- Carries the return pulley of a toothed belt at the end of an aluminium beam, and lets the belt be tensioned.
- Datum: the beam's end and its top edge. The plate seats on the beam's front face, which is 100 mm high.
- M8 threads in that face: 20 and 75 mm in from the end, 18 and 58 mm below the top.
- Pulley axis: 80 mm beyond the end, level with the top, adjustable by 7 mm either way along the beam. It hangs on an M12 screw. A jack screw pushes that screw's head outward, from a 20 mm steel lug welded to the plate's front, 40 mm from the axis toward the beam.
- Belt on the pulley: 104 mm across, its middle 35 mm behind the seating face. The front must be shielded from fingers.
- Belt pull: up to 1.8 kN in each of two strands.
- Needed: 200 a year.

Two strands pull 3.6 kN, and they do it 40 mm behind the middle of a 10 mm plate. That bends it with 144 N m. At the weakest section, through the two outer screw holes, 142 mm of height remains: 144,000 / (142 x 10² / 6) = 61 MPa. Mild steel carries that easily, and a tension lug can be welded to it.

The outline does the shielding. The plate is 265 x 160 mm. It laps the beam by 100 mm, runs 33 mm past the belt's outermost point and ends 8 mm above it.

The slot is 27 x 13 mm, which gives an M12 screw its 14 mm of adjustment. Four 9 mm holes take the M8 screws. Laser cutting makes the outline and slot, and a jig places the holes; paint finishes it.

CAD program (FreeCAD, mm):

```python
"""Beam idler plate."""

import FreeCAD as App
import Part
from FreeCAD import Vector

Y = Vector(0, 1, 0)
PLATE_T = 10
IDLER_SLOT = (27, 13)
BEAM_XS = (-2520, 2300)
BEAM_SIDE = 100
BEAM_TOP = -65
BEAM_U = BEAM_TOP - BEAM_SIDE / 2
BEAM_PULLEYS, BEAM_LAP = (-2600, 2390), 100
CLEAR = {4: 4.5, 5: 5.5, 6: 6.6, 8: 9, 10: 11, 12: 13.5, 16: 17.5, 20: 22}


def plate(spans, thickness, radius=4):
    """A rectangle with round corners."""
    (a0, a1), (b0, b1) = spans
    box = Part.makeBox(a1 - a0, thickness, b1 - b0, Vector(a0, -thickness, b0))
    corners = [e for e in box.Edges if e.BoundBox.YLength > thickness / 2]
    return box.makeFillet(radius, corners)


def oblong(length, width, center, thickness):
    r = width / 2
    h = length / 2 - r
    a, b = center + Vector(-h, 0, -r), center + Vector(h, 0, -r)
    c, d = center + Vector(h, 0, r), center + Vector(-h, 0, r)
    outline = Part.Wire([
        Part.LineSegment(a, b).toShape(),
        Part.Arc(b, center + Vector(h + r, 0, 0), c).toShape(),
        Part.LineSegment(c, d).toShape(),
        Part.Arc(d, center + Vector(-h - r, 0, 0), a).toShape(),
    ])
    return Part.Face(outline).extrude(-Y * thickness)


BEAM_END_PLATE = 265
BEAM_END_TOP = -5
BEAM_END_SCREWS = [(x, BEAM_U + u) for x in (25, 80) for u in (-8, 32)]  # from the plate's inner end
BEAM_ENDS = ((BEAM_XS[0] + BEAM_LAP, -1), (BEAM_XS[1] - BEAM_LAP, 1))  # that end's x, and the way outward


def beam_end_plate(out):
    """Its origin is the inner end, 100 inside the beam's end, on the seating face and 65 above the beam's top edge; it reaches along x to the side out."""
    body = plate((sorted((0, out * BEAM_END_PLATE)), (BEAM_TOP - BEAM_SIDE, BEAM_END_TOP)), PLATE_T, 6)
    holes = [Part.makeCylinder(CLEAR[8] / 2, PLATE_T, Vector(out * x, 0, u), -Y) for x, u in BEAM_END_SCREWS]
    return body.cut(holes)


idler_slot = oblong(*IDLER_SLOT, Vector(BEAM_PULLEYS[0] - BEAM_ENDS[0][0], 0, BEAM_TOP), PLATE_T)

result = beam_end_plate(-1).cut(idler_slot)
Part.show(result)
```
